The bridge beam of a router is a welded steel box, 450 mm deep and 630 mm high, with 9.53 mm walls. This part is its underside between the two end feet. From the beam's middle, the feet begin at ±1,310 mm; the front and back walls stand 430.9 mm apart inside, and their lower edges are 3 mm above the plane on which the feet are later milled. Five cross ribs stand on it at 0, ±640 and ±1,280 mm. A head of 6.7 kN, taken 625 mm before the beam's centre line, twists it. The machine is to weigh little, and no lead or hose passes through here. One is needed per machine, 30 a year.

Without a floor the beam is an open channel. Its torsion constant would be about 0.5 × 10⁶ mm⁴; closed, the box has about 1,340 × 10⁶ mm⁴. Closing the section is the part's whole job, so it has no openings.

The head's torque of 4.2 kN m splits to both ends. The shear in the floor is then about 0.4 MPa, so strength does not set the thickness. I use the walls' own 9.53 mm S235, which keeps the box even and the welds alike.

It is a plain rectangle of 2,620 × 430.9 mm, laser cut so that it drops between walls and feet and locates them for welding. It lies flush with the walls' lower edges, 3 mm above the feet's plane, and so stays clear of the cutter when the feet are milled.

The part in CadQuery (millimetres):

```python
"""Beam floor."""

import cadquery as cq

T10 = 9.53
BEAM_L = 4200
BEAM_W = 450
BEAM_SEAM = 3
CAP_L = 790

result = (
    cq.Workplane("XY", origin=(0, BEAM_W / 2, BEAM_SEAM))
    .box(BEAM_L - 2 * CAP_L, BEAM_W - 2 * T10, T10, centered=(True, True, False))
)
```
